A hoist's mast has two upright columns. The lifting belt passes over a pulley above and in front of them. This part joins the column tops and carries the pulley's two cheeks.

- Each column is a hollow section, 80 mm front to back and 40 mm wide. Their centres are 220 mm apart.
- The cheeks are upright plates 8 mm thick, 72 mm apart inside. Their feet reach from 9 to 61 mm in front of the columns' middle.
- The pulley's axis is 60 mm in front of that middle and 55 mm above this part.
- At the drive's peak the belt loads the pulley with 6.5 kN down and 4.3 kN back.
- The belt hangs down 100 mm in front of the columns' middle and must stay free.
- A switch bracket will be welded underneath.
- The columns' tops must be closed to splashes and fumes. One per hoist, 20 a year.

One plate can tie the columns, close them and hold the cheeks. It is laser-cut from 10 mm S235 and welded into the mast.

The main part is 80 × 260 mm, flush with the columns' outer faces. The cheeks' feet reach further forward than the columns, so a lip 128 mm wide extends to 70 mm in front of the middle. That leaves 9 mm for the weld in front of the cheeks and 30 mm to the belt.

The backward pull helps. Pulley load and lean together pass through the plate at 60 − 55 × 4.3 / 6.5 = 24 mm in front of the middle, within the columns' depth, so the plate is hardly twisted.

It does bend between the columns. Each cheek presses with 3.25 kN, 50 mm from the nearest column: 163 N m / (110 × 10² / 6 mm³) = 89 MPa at the drive's peak, counted as if the ends were free. At 6 mm thick it would be 247 MPa.

CAD program (CadQuery, mm):

```python
"""Mast head. Closes both columns; its lip carries the pulley's cheeks."""

import cadquery as cq

COLUMN_W, COLUMN_H = 80, 40  # cold-formed hollow section
COLUMN_Y = 110
MAST_SIDE = COLUMN_Y + COLUMN_H / 2
PLATE_T = 10
CHEEK_Y = 36
CHEEK_T = 8
AXLE_GRIP = 2 * (CHEEK_Y + CHEEK_T)

lip = (
    cq.Workplane("XY")
    .box(COLUMN_W / 2 + 30, AXLE_GRIP + 40, PLATE_T, centered=(False, True, False))
    .edges("|Z and >X")
    .fillet(10)
)

plate = (
    cq.Workplane("XY")
    .box(COLUMN_W, 2 * MAST_SIDE, PLATE_T, centered=(True, True, False))
    .edges("|Z")
    .fillet(6)
    .union(lip)
)

result = plate
```
